A small indoor robot car drives and turns on the spot by its two wheels, and needs grip on tiles and polished floors.

- Rim: 56.6 mm diameter and 8.4 mm wide, tapering slightly to both edges, with a bead round its middle, 0.25 mm high and 0.8 mm wide at its foot.
- Running diameter: 70 mm, which sets the car's height and speed.
- The tyre must stay put while the car turns on the spot, yet staff must be able to change it by hand, without glue.
- Load: up to 31 N on one wheel; drive force up to 3 N.
- Make 6,000 a year.

Grip comes first, so the tyre is natural rubber, pressed and cured in a shut mould.

It holds by its own stretch. The bore is 55.4 mm, 1.2 mm under the rim, which strains the rubber by about 2%. That is enough to grip and still easy to pull over by hand. A groove in the bore takes the rim's bead and stops the tyre from walking sideways when the car turns. The mould parts at that groove, and the bore tapers away from it to suit the rim.

The width is 8 mm, so the rim's edges stand 0.2 mm proud on each side. Thirty-four rounded grooves, 0.8 mm deep, leave cross ribs about 2 mm wide that bite in the driving direction. The outer edges are rounded to 0.5 mm.

The tyre is moulded to 69 mm outside diameter (`TYRE_D`), because the stretch over the rim adds about 1 mm, which gives the running diameter of 70 mm. Moulded to 70 mm, it would run at 71 mm, about 1.5% too fast.

The part in CadQuery (millimetres):

```python
"""Tyre."""

import cadquery as cq

WHEEL_D = 70  # on the rim
WHEEL_W = 8
WHEEL_TURN = 46
RIM_R = 28.3
RIM_BEAD, RIM_BEAD_W = 0.25, 0.4  # keeps the tyre on
TREAD_RIBS = 34
TREAD_DEPTH, TREAD_GROOVE_R = 0.8, 3.8
TYRE_STRETCH = 1.2  # on the bore's diameter
TYRE_D = WHEEL_D - 1  # as moulded; the stretch adds the rest


def rim_seat(r, width):
    """The tyre's seat from the outer face to the inner, with its bead."""
    outer = [(r - 0.12, width / 2), (r, RIM_BEAD_W), (r + RIM_BEAD, RIM_BEAD_W / 2)]
    return outer + [(x, -z) for x, z in outer[::-1]]


seat = rim_seat(RIM_R - TYRE_STRETCH / 2, WHEEL_W)
section = (
    cq.Sketch()
    .polygon([*seat, (TYRE_D / 2, -WHEEL_W / 2), (TYRE_D / 2, WHEEL_W / 2), seat[0]])
    .vertices(">X")
    .fillet(0.5)
)
grooves = (
    cq.Workplane("XY")
    .polarArray(TYRE_D / 2 - TREAD_DEPTH + TREAD_GROOVE_R, 180 / TREAD_RIBS - 90 - WHEEL_TURN, 360, TREAD_RIBS)
    .cylinder(2 * WHEEL_W, TREAD_GROOVE_R, combine=False)
)
tyre = cq.Workplane("XZ").placeSketch(section).revolve(360, (0, 0, 0), (0, 1, 0)).cut(grooves)

result = tyre
```
